I'd like you to take the piece that ties the robot's shoulder casting to its reducer and also carries the reducer's input shaft. Datum: the reducer's output face, z outward.

The reducer has a Ø48 centring recess, 2.1 mm deep, and twelve M5 threads on 72 mm. The casting has a Ø92 bore; its outer face is at z 17, with eight M5 threads on 105 mm, starting at 22.5°, and a 4 mm dowel on that circle at 180°.

The input shaft turns at up to 4,500 rpm in two sealed bearings, 20 × 32 × 7 mm. A belt pulls on it at z 36.5 with about 210 N, and its pulley begins at z 29. None of that pull may reach the reducer's inside. Peak torque through the joint is 395 N m. Dry, indoors; 600 a year.

Reducer, casting and shaft must share one axis, so I turn all their seats on one piece of 6061-T6. A Ø48 pilot 2 mm long centres the reducer, a Ø92 spigot fits the casting, and a Ø118 flange 6 mm thick bolts to its face.

To keep belt pull off the reducer, the bearings stand as far apart as the room allows. One sits in the pilot's end, the other in a Ø42 nose that reaches z 28, 1 mm short of the pulley. Their centres are 21.5 mm apart, so the outer one carries 210 × 35 / 21.5 = 340 N. A lip touches only its outer ring.

Friction carries the torque: 12 × 7 kN × 0.15 × 36 mm = 454 N m at the reducer and 8 × 7 × 0.15 × 52.5 = 441 N m at the casting. The reducer's screw heads are counterbored, leaving 12 mm under them, so ordinary 20 mm screws do.

The model, in CadQuery:

```python
"""J2 drive plate."""

import cadquery as cq

LEAD = 0.5  # lead-in chamfer
PLAY = 0.03  # taken off a spigot that slides into its bore
CLEAR = {3: 3.4, 4: 4.5, 5: 5.5, 6: 6.6, 8: 9, 12: 13.5}
HEAD = {3: 5.5, 4: 7, 5: 8.5, 6: 10, 8: 13}

OUT_PCD, OUT_SCREW, RECESS = 72, 5, 48
DOWEL = 4
BEARING_BORE, BEARING_OD = 20, 32
NIP = 0.01  # a seat is this much under its outer ring (M6)
SPIGOT, LONG = 92, 17
FLANGE, THICK = 118, 6
PCD, SCREW = 105, 5
NOSE, GRIP = 28, 12
PILOT_LONG, LIP = 2, 1.5


def bearing_lip(bore, od):
    """The diameter of a shoulder that touches the outer ring only."""
    return od - (od - bore) / 3


pilot, spigot, rim, seat = (RECESS - PLAY) / 2, (SPIGOT - PLAY) / 2, FLANGE / 2, (BEARING_OD - NIP) / 2
top, hub = LONG + THICK, seat + 5
lip = bearing_lip(BEARING_BORE, BEARING_OD) / 2

inner = [
    (pilot - LEAD, -PILOT_LONG),
    (pilot, LEAD - PILOT_LONG),
    (pilot, 0),
    (spigot - LEAD, 0),
    (spigot, LEAD),
    (spigot, LONG),
    (rim, LONG),
    (rim, top - LEAD),
]
outer = [
    (rim - LEAD, top),
    (hub, top),
    (hub, NOSE - LEAD),
    (hub - LEAD, NOSE),
]
bore = [
    (lip, NOSE),
    (lip, NOSE - LIP),
    (seat, NOSE - LIP),
    (seat, LEAD - PILOT_LONG),
    (seat + LEAD, -PILOT_LONG),
]

part = (
    cq.Workplane("XZ")
    .polyline(inner + outer + bore)
    .close()
    .revolve(360, (0, 0, 0), (0, 1, 0))
)

result = (
    part.copyWorkplane(cq.Workplane("XY", origin=(0, 0, top)))
    # reducer screws and their heads
    .polarArray(OUT_PCD / 2, 0, 360, 12)
    .cboreHole(CLEAR[OUT_SCREW], HEAD[OUT_SCREW] + 1, top - GRIP)
    # cheek screws
    .polarArray(PCD / 2, 22.5, 360, 8)
    .hole(CLEAR[SCREW], THICK + 1)
    # dowel
    .pushPoints([(-PCD / 2, 0)])
    .hole(DOWEL, THICK + 1)
)
```
